In our 12-channel pipette, crossed links keep the tip holders equally spaced at anything from 4.5 to 9 mm. They lie in two layers, and this link belongs to the layer next to the holders.

Measured from its pivot on a holder, it meets links of the other layer at 5.03 and 10.06 mm. The holder's pin has a ground 1.99 mm shoulder on which this link turns. At the other two places sit rivets with 1.6 mm tenons, to be fixed in this link, and 1.99 mm shoulders on which the other layer turns. Both layers share 1.01 mm between holder and pin head, with 0.03 mm free at each face.

The next link of the same layer lies parallel, one holder spacing along the row. Pivot play must not collect in one gap at 4.5 or 9 mm, the spacings used most.

The links carry only a few newtons; stops take the user's 30 N pull. The linkage is autoclaved at 121 °C. Ten go into each pipette, so 20,000 a year.

Equal spacing depends on hole positions and running clearance, while the forces are only a few newtons. At 20,000 a year a flat link is a stamping. I use 304 stainless, which stands the steam.

Two layers and three 0.03 mm gaps in 1.01 mm leave 0.46 mm for each link.

The width does a second job. Parallel neighbours lie spacing x rise / length apart. With 10.06 mm between end pivots, the rise is 9 mm at 4.5 mm spacing and 4.5 mm at 9 mm, so the distance is 4.5 x 9 / 10.06 = 4.025 mm at both. I make the link 3.98 mm wide. Neighbours then all but touch at both end spacings, and no gap can close further and leave its play to another.

The holder's hole is reamed to 2 mm and leaves 0.01 mm on the shoulder. The other two are 1.6 mm, so the rivets' shoulders seat on the link and each joint has one running clearance. At least 0.99 mm of metal stays beside every hole, twice the thickness, which punches cleanly.

CAD program (FreeCAD, mm):

```python
"""Link. The first hole, at the origin, is reamed to run on a shoulder; the other two each take a rivet's tenon."""

import FreeCAD as App
import Part
from FreeCAD import Vector
from math import hypot

PITCH = 4.5
PITCH_MAX = 9
LINK_L = hypot(PITCH, PITCH_MAX)
LINK_T = 0.46
LINK_HOLE = 2
LINK_W = PITCH * PITCH_MAX / LINK_L - 0.045  # neighbours all but meet at both pitches, so that the pivots' play cannot gather in one gap
TENON_D = 1.6
holes = 3
running = 1

span = (holes - 1) * LINK_L / 2
r = LINK_W / 2
outline = Part.Wire([
    Part.LineSegment(Vector(0, -r, 0), Vector(span, -r, 0)).toShape(),
    Part.Arc(Vector(span, -r, 0), Vector(span + r, 0, 0), Vector(span, r, 0)).toShape(),
    Part.LineSegment(Vector(span, r, 0), Vector(0, r, 0)).toShape(),
    Part.Arc(Vector(0, r, 0), Vector(-r, 0, 0), Vector(0, -r, 0)).toShape(),
])
link = Part.Face(outline).extrude(Vector(0, 0, LINK_T))
for k in range(holes):
    hole_r = (LINK_HOLE if k < running else TENON_D) / 2
    link = link.cut(Part.makeCylinder(hole_r, LINK_T + 2, Vector(k * LINK_L / 2, 0, -1)))

result = link
Part.show(result)
```
